Under a robot's elbow, cables and air for the tool come out at one place, where users plug in from the side. The part hangs from a level pad on the elbow, 32 mm wide and 54 deep, with two M8 threads, 15 mm deep, on its middle line, 14 and 40 mm in from its outer edge. From the middle of the pad's outer edge, the connector face is upright, 104 mm outward. On it sit two sockets, each with a cut-out of 66 x 35 mm and four M4 screws on 83 x 32, 22 mm forward and 36 and 92 mm down; and two 16 mm air unions, 41 mm back and 126 and 162 mm down. A clamp for a 36 mm cable bundle, with M6 screws 58 mm apart, goes under the arm of the part, 29 mm outward, turned by 45°. At the lower front, a sheet with another socket joins on along a 45° slope. Someone may lean down on the plugs with 300 N, up to 40 mm outside the face. Yearly need: 1,500.

One bend makes the whole part: a level flange that screws up against the pad, and an upright face for the connectors. It is laser-cut from 5 mm mild steel, thick enough for M4 and M6 threads tapped straight into it, so nobody has to hold nuts behind the sockets.

The flange is 76 mm wide behind the bend, where the face is 156, and two M8 screws hold it, one behind the other. If someone leans on the plugs, the outer screw hole sees most: 300 x 158 / 279 = 170 MPa, with 235 allowed before the steel yields.

The face's lower front corner is cut off at 45°, so the sloping sheet can be welded along the edge. The bundle's clamp sits under the flange, ahead of the connectors, and keeps any pull off them.

The part in FreeCAD (millimetres):

```python
"""Outlet bracket.

x is forward, -y outward, z up. The middle of the pad's outer edge is at (206, -76, 58).
"""

import math
import FreeCAD as App
import Part
from FreeCAD import Vector

CLEAR = {4: 4.5, 6: 6.6, 8: 9, 10: 11, 12: 13.5, 16: 17.5, 20: 22}
SOCKET_HOLES = {"10B": (83, 32), "24B": (130, 32)}
OUTLET_Y, OUTLET_TOP, OUTLET_T, OUTLET_SCREWS = -180, 58, 5, [(206, -62), (206, -36)]
OUTLET_SOCKETS, OUTLET_AIR = [(228, 22), (228, -34)], [(165, -68), (165, -104)]
BUNDLES = {"Main": 45, "Arm": 36, "Branch": 27, "J2": 19, "Gripper": 16}
CLAMP_EAR = 11


def oblong(u0, u1, v0, v1):
    return [(u0, v0), (u1, v0), (u1, v1), (u0, v1)]


def block(x, y, z):
    return Part.makeBox(x[1] - x[0], y[1] - y[0], z[1] - z[0], Vector(x[0], y[0], z[0]))


def face_bores(d, spots):
    """Bores through the upright sheet, at (x, z)."""
    return [Part.makeCylinder(d / 2, 20, Vector(x, OUTLET_Y - 10, z), Vector(0, 1, 0)) for x, z in spots]


def top_bores(d, spots):
    """Bores through the pad, at (x, y)."""
    return [Part.makeCylinder(d / 2, 10, Vector(x, y, 50)) for x, y in spots]


def clamp_spots(bundle):
    return [(0, side * (BUNDLES[bundle] / 2 + CLAMP_EAR)) for side in (-1, 1)]


def bend_up(x, width, y_end, z_end):
    """Sheet bent from the upright face into the pad, reaching width along x."""
    inner, outer = OUTLET_T, 2 * OUTLET_T
    yc, zc = OUTLET_Y + outer, OUTLET_TOP - outer  # the middle of the bend

    def at(y, z):
        return Vector(x, y, z)

    def bend(r):
        k = r * math.sqrt(0.5)
        return Part.Arc(at(yc - r, zc), at(yc - k, zc + k), at(yc, zc + r)).toShape()

    def line(a, b):
        return Part.LineSegment(a, b).toShape()

    profile = Part.Wire([
        line(at(yc - outer, z_end), at(yc - outer, zc)),
        bend(outer),
        line(at(yc, zc + outer), at(y_end, zc + outer)),
        line(at(y_end, zc + outer), at(y_end, zc + inner)),
        line(at(y_end, zc + inner), at(yc, zc + inner)),
        bend(inner),
        line(at(yc - inner, zc), at(yc - inner, z_end)),
        line(at(yc - inner, z_end), at(yc - outer, z_end)),
    ])
    return Part.Face(profile).extrude(Vector(width, 0, 0))


def socket_screws(size, u=0, v=0):
    a, b = SOCKET_HOLES[size]
    return oblong(u - a / 2, u + a / 2, v - b / 2, v + b / 2)


OUTLET_CLAMP = App.Placement(Vector(OUTLET_SCREWS[0][0], -105, 0), App.Rotation(Vector(0, 0, 1), 45))

bracket = bend_up(146, 156, -22, -125)

corner = [Vector(x, OUTLET_Y - 10, z) for x, z in [(304, -40), (304, -130), (214, -130)]]
cuts = [Part.Face(Part.makePolygon(corner + corner[:1])).extrude(Vector(0, 20, 0))]
for x in ((140, 168), (244, 310)):
    cuts.append(block(x, (OUTLET_Y + 24, 0), (50, 60)))
for u, v in OUTLET_SOCKETS:
    window = block((u - 33, u + 33), (OUTLET_Y - 10, OUTLET_Y + 10), (v - 17.5, v + 17.5))
    cuts.append(window.makeFillet(2, [e for e in window.Edges if abs(e.Length - 20) < 1e-6]))
cuts += face_bores(16.5, OUTLET_AIR)
cuts += face_bores(CLEAR[6], [(256, -70)])
cuts += top_bores(CLEAR[8], OUTLET_SCREWS)

# socket screws
cuts += face_bores(4, [p for spot in OUTLET_SOCKETS for p in socket_screws("10B", *spot)])

# clamp screws
clamp = [OUTLET_CLAMP.multVec(Vector(u, v, 0)) for u, v in clamp_spots("Arm")]
cuts += top_bores(6, [(p.x, p.y) for p in clamp])

result = bracket.cut(cuts).removeSplitter()
Part.show(result)
```
